This part carries the high-voltage winding of a 40 kHz transformer: 1,368 turns of 0.18 mm enamelled wire, with 8.7 kV peak from end to end. The whole winding may stand 19 kV from earth.

It slides over a tube rising from the floor of a plastic cup. The tube's outside radius is 11.2 mm at the floor and shrinks by 0.5° a side going up. The tube's bore is earthed, at about 9.2 mm radius; keep the stress there under 8 kV/mm, reckoned as smooth cylinders. The cup's round wall has a 26 mm radius.

Epoxy is then poured under vacuum to 45.5 mm above the floor, and it must reach every turn. Earthed ferrite lies 2.5 mm below the floor and 47.5 mm above it. Keep copper at least 5 mm from both.

Both wire ends leave on the same side. Winding is by machine, and we need 4,000 pieces a year.

Wound in one piece, the coil would bring turns with thousands of volts between them side by side. Seven webs divide it into six grooves of 228 turns, so each groove holds only 8.7/6 = 1.45 kV.

The material is flame-retardant PBT with 30% glass, injection moulded, which 4,000 a year justifies. The bore starts at 11.35 mm radius and follows the tube's 0.5° taper, leaving 0.15 mm all round.

The winding starts at 13 mm radius. Stress at the earthed bore is 19/(9.2 x ln(13/9.2)) = 6.0 kV/mm, inside the limit. A groove is about 4.1 mm wide, so 228 turns built up to 16 mm radius fill just under half of it with copper and leave paths for resin. The webs reach 19 mm, 3 mm beyond the wire.

All webs have a gap on one side, 3 to 4 mm wide, where the wire crosses to the next groove. Web and gap sides taper to release from the mould. The end webs sit 3.5 mm in from the ends, which keeps copper over 6 mm from the ferrite.

The model, in CadQuery:

```python
"""Bobbin."""

import math

import cadquery as cq

DRAFT = 0.5
CUP_TUBE = 11.2
GROOVES, GROOVE_PITCH, WEB, WEB_TIP, BOBBIN_END = 6, 5.5, 1.5, 1.2, 3.5
BOBBIN_H, BOBBIN_BORE = GROOVES * GROOVE_PITCH + 2 * BOBBIN_END, CUP_TUBE + 0.15
ROOT_R = 13
WEB_R = 19
CROSSOVER = 4


def webs(root, rim, heights, gap):
    """A former's walls, with a gap toward -y where the wire crosses."""
    web = (
        cq.Workplane("XZ")
        .polyline([(root - 1, -WEB / 2), (rim, -WEB_TIP / 2), (rim, WEB_TIP / 2), (root - 1, WEB / 2)])
        .close()
        .revolve(360, (0, 0, 0), (0, 1, 0))
    )
    walls = cq.Workplane("XY")
    for z in heights:
        walls = walls.add(web.translate((0, 0, z)))
    walls = walls.combine()

    y_in = -root - 0.4
    y_out = y_in - (rim - root)
    half_in = gap / 2 - (rim - root) / math.tan(math.radians(85))
    crossing = (
        cq.Workplane("XY")
        .polyline([(-gap / 2, y_out), (gap / 2, y_out), (half_in, y_in), (-half_in, y_in)])
        .close()
        .extrude(max(heights) + WEB)
    )
    return walls.cut(crossing)


def bobbin_webs():
    return webs(ROOT_R, WEB_R, [BOBBIN_END + GROOVE_PITCH * k for k in range(GROOVES + 1)], CROSSOVER)


root = ROOT_R
bore = BOBBIN_BORE
height = BOBBIN_H
walls = bobbin_webs()

tube = (
    cq.Workplane("XY")
    .circle(root)
    .extrude(height)
    .union(walls)
    .cut(cq.Workplane("XY").circle(bore).extrude(height, taper=DRAFT))
)

result = tube
```
